- Holds a linear actuator beside a fire nozzle; the actuator slides the nozzle's spray sleeve.
- Datum: the jet's axis, with distances forward along it from the monitor's tilt axis.
- Nozzle body: an 80 mm seat from 104 to 127 mm, behind which it steps up to 92 mm.
- Actuator: its mounting face is at 124 mm, with two M5 threads 52 mm out from the axis and 27 mm to each side. Its rod runs parallel to the jet, 76 mm out.
- Force: 500 N both ways, 750 N peak.
- The actuator must be set to the right angle round the nozzle at assembly.
- Spray and heat; 100 a year.

Pushing the sleeve forward drives the band back, so I let it sit against the body's step at 104 mm. That takes the forward stroke without any fastener. It fills the seat from there to the actuator's face, 20 mm, and this length resists the 750 × 0.076 = 57 N m of tilt.

The ring is 80.1 mm inside and 92 mm outside, flush with the body. A pad 68 mm wide reaches 59 mm out and takes the two M5 screws in 5.5 mm holes, with 9 mm radii where it joins the ring.

Two M6 set screws, 120° apart on the far side, pull the pad's side tight once the angle is set. They alone hold the return stroke, so their grip is to be tested. Milled from 6061-T6 plate, tumbled and black anodised.

The part in build123d (millimetres):

```python
"""Actuator band."""

import math
from build123d import *

def sin(degrees):
    return math.sin(math.radians(degrees))


def cos(degrees):
    return math.cos(math.radians(degrees))


CLEAR = {3: 3.4, 4: 4.5, 5: 5.5, 6: 6.6, 8: 9, 10: 11, 12: 13.5}
BAND = (104, 124)
COUPLING_D = 92
BAND_D = 80
BAND_ANGLES = (110, 230)
ACTUATOR_SCREWS = [(52, y) for y in (-27, 27)]


def outline(*corners, plane=Plane.XZ):
    """A closed sketch. A corner's third number is its chamfer or, if negative, its radius."""
    points = [c[:2] for c in corners]
    area = sum(a[0] * b[1] - b[0] * a[1] for a, b in zip(points, points[1:] + points[:1]))
    with BuildSketch(plane) as sketch:
        Polygon(*(points if area > 0 else points[::-1]), align=None)
        for *point, size in (c for c in corners if len(c) == 3):
            corner = sketch.vertices().sort_by_distance((*point, 0))[0]
            chamfer(corner, size) if size > 0 else fillet(corner, -size)
    return sketch.sketch


def level(z):
    return Plane.XY.offset(z)


def rod(d, start, end, mode=Mode.ADD):
    """A cylinder along z at the current locations."""
    add(Solid.make_cylinder(d / 2, abs(end - start), level(min(start, end))), mode=mode)


def bore(d, start, end):
    rod(d, start, end, Mode.SUBTRACT)


def on(point, z_dir=(0, 0, 1), x_dir=None):
    return Location(Plane(point, x_dir=x_dir, z_dir=z_dir))


def radial(angle, radius, z):
    """A place on a round face, its z pointing outward."""
    return on((radius * cos(angle), radius * sin(angle), z), (cos(angle), sin(angle), 0), (0, 0, 1))


BAND_SCREWS = [radial(a, COUPLING_D / 2, sum(BAND) / 2) for a in BAND_ANGLES]

with BuildPart() as band:
    with BuildSketch(level(BAND[0])) as plan:
        Circle(COUPLING_D / 2)
        add(outline((0, -34), (59, -34, -7), (59, 34, -7), (0, 34), plane=Plane.XY))
        fillet([v for v in plan.vertices() if 20 < v.X < 40], 9)
        Circle(BAND_D / 2 + 0.05, mode=Mode.SUBTRACT)
        with Locations(*ACTUATOR_SCREWS):
            Circle(CLEAR[5] / 2, mode=Mode.SUBTRACT)
    extrude(amount=BAND[1] - BAND[0])
    with Locations(*BAND_SCREWS):
        bore(6, -8, 0)

result = band.part
```
